An electrical cabinet, 600 mm wide and about 65 kg with its contents, hangs low between two deck beams of a floor vehicle and rests on two supports like this one. The beams' facing sides are 710 mm apart; they reach from 330 to 450 mm above the floor. The cabinet's underside is to lie 245 mm above the floor. Two M8 screws, 215 mm either side of the middle, come down through the cabinet and must find threads in the support. The vehicle drives over floor joints, and 72 supports are needed a year.

The support has to reach down from the beams, pass under the cabinet and hold two threads. One strip of S355, 70 mm wide, cut on the laser and folded into a U, does all three without a corner weld.

It is 710 mm wide outside, so its walls lie against the beams for welding. They rise to 410 mm above the floor, which gives 80 mm of lap on each beam and ends 40 mm below its top, on the flat of its side, where a weld can run along the edge. The inside is 694 mm wide and leaves the cabinet 47 mm a side.

Half a cabinet weighs only about 320 N, so the thread sets the thickness: 8 mm gives an M8 screw its own diameter. The inner bend radius is 16 mm, twice the thickness. The holes are tapped from a template after welding, because the four screws of a cabinet span two supports.

The model, in CadQuery:

```python
"""Cradle."""

import cadquery as cq

ENDS = (-1, 1)
BASE = (True, True, False)
BEAM_W = 100
NEAR_Y, FAR_Y = -560, 250
BAY_W = FAR_Y - NEAR_Y - BEAM_W
CABINET_Z = 245
CRADLE_W = 70
CRADLE_T = 8
CRADLE_BEND = 16
CRADLE_TOP = 410
CRADLE_BOLT_Y = 215
CRADLE_H = CRADLE_TOP - CABINET_Z + CRADLE_T
CRADLE_HOLES = [(0, s * CRADLE_BOLT_Y) for s in ENDS]
CRADLE_HOLE_D = 8

trough = (
    cq.Workplane("XY", origin=(0, 0, CRADLE_T))
    .box(CRADLE_W, BAY_W - 2 * CRADLE_T, CRADLE_H - CRADLE_T, centered=BASE)
    .edges("|X and <Z")
    .fillet(CRADLE_BEND)
)

cradle = (
    cq.Workplane("XY")
    .box(CRADLE_W, BAY_W, CRADLE_H, centered=BASE)
    .edges("|X and <Z")
    .fillet(CRADLE_BEND + CRADLE_T)
    .cut(trough)
    .copyWorkplane(cq.Workplane("XY"))
    .pushPoints(CRADLE_HOLES)
    .circle(CRADLE_HOLE_D / 2)
    .cutBlind(CRADLE_T)
)

result = cradle
```
